- The stiff inside of a reel's crank knob. It spins on a steel spindle, and a soft grip is moulded round it.
- Datum: the spindle's collar, 13.2 mm across. From there the journal tapers from 8.0 to 5.8 mm over 32 mm.
- An M3 screw with 7 mm washers on the journal's end keeps the knob on. It is fitted from the far end, under a 9.9 mm cap that rests on this part.
- The grip's head is 82 mm long, 35 mm deep and 19 mm thick, centred 47.5 mm from the collar. Its rubber should be fairly even, about 2 to 4 mm over the broad faces, and must not twist on the core.
- Hand force: 93 N sideways at the head's centre.
- Salt water and sun. 5,000 a year.

The hand pushes 93 N about 16 mm beyond the journal's end, so the core has to carry bending there. An 11 mm tube with a 7.6 mm bore sees about 15 MPa, which glass-filled nylon, PA6-GF30, takes easily.

The bore narrows from both ends. The lower part follows the journal with 0.2 mm of play. The upper part lets washers and screw through, and the step between them is what the washer holds. Two tapered slides can form it, one from each end.

A flat blade, 70 mm long and 3 mm thick, runs out into the grip's head and stops it twisting. Alone it would leave 8 mm of rubber at the middle, which sinks as it cools. Four ribs on each wing, up to 4.5 mm high on both faces, bring the rubber over them to about 2 to 3.5 mm.

A 13.4 mm foot covers the spindle's collar.

The model, in FreeCAD:

```python
"""Knob core."""

import math

import FreeCAD as App
import Part
from FreeCAD import Vector

JOURNAL_ROOT = 8.2
JOURNAL_D = 6
JOURNAL_L = 32
KNOB_FLOAT = 0.3
KNOB_NECK_H = 3
STEM_D = 13.4
CORE_D, CORE_L, CORE_BORE, BLADE_L, BLADE_T = 11, 61, 7.6, 70, 3
KNOB_MIDDLE, RIB_T, RIBS = 47.5, 2.2, ((9, 20, 6), (15, 19, 5.7), (21, 16, 5.2), (27, 12, 4.5))  # x, length, height


def cone(d0, z0, d1, z1):
    return Part.makeCone(d0 / 2, d1 / 2, z1 - z0, Vector(0, 0, z0))


def knob_bore():
    """The room for spindle, washers and screw."""
    journal = cone(JOURNAL_ROOT, 0, JOURNAL_D, JOURNAL_L)
    z = JOURNAL_L - KNOB_FLOAT
    return journal.fuse(cone(CORE_BORE, z, CORE_BORE + (CORE_L - z) / 50, CORE_L))


def edges_along_y(shape):
    return [e for e in shape.Edges if e.BoundBox.YLength > BLADE_T / 2]


def rib(x, length, height):
    """A rib on the +Y side, drafted by 1.5 degrees."""
    draft = height * math.tan(math.radians(1.5))
    x0, x1 = x - RIB_T / 2, x + RIB_T / 2
    z0, z1 = KNOB_MIDDLE - length / 2, KNOB_MIDDLE + length / 2
    return Part.makeWedge(
        x0, 0, z0, z0 + draft, x0 + draft,
        x1, height, z1, z1 - draft, x1 - draft,
    )


def knob_skeleton():
    half = [(10, 35), (BLADE_L / 2, 43), (BLADE_L / 2, 51), (14, CORE_L - 1.5)]
    outline = half + [(-x, z) for x, z in half[::-1]]
    points = [Vector(x, -BLADE_T / 2, z) for x, z in outline + outline[:1]]
    blade = Part.Face(Part.makePolygon(points)).extrude(Vector(0, BLADE_T, 0))
    inner = [e for e in edges_along_y(blade) if abs(e.CenterOfMass.x) < BLADE_L / 4]
    blade = blade.makeFillet(3, inner)
    tips = [e for e in edges_along_y(blade) if abs(e.CenterOfMass.x) > BLADE_L / 2 - 0.01]
    blade = blade.makeFillet(2, tips)

    parts = [Part.makeCylinder(CORE_D / 2, CORE_L), blade]
    for x, length, height in RIBS:  # keep the rubber evenly thick
        for side in (x, -x):
            r = rib(side, length, height)
            parts += [r, r.mirror(Vector(0, 0, 0), Vector(0, 1, 0))]
    return Part.makeCylinder(STEM_D / 2, KNOB_NECK_H).multiFuse(parts).removeSplitter()


result = knob_skeleton().cut(knob_bore()).removeSplitter()
Part.show(result)
```
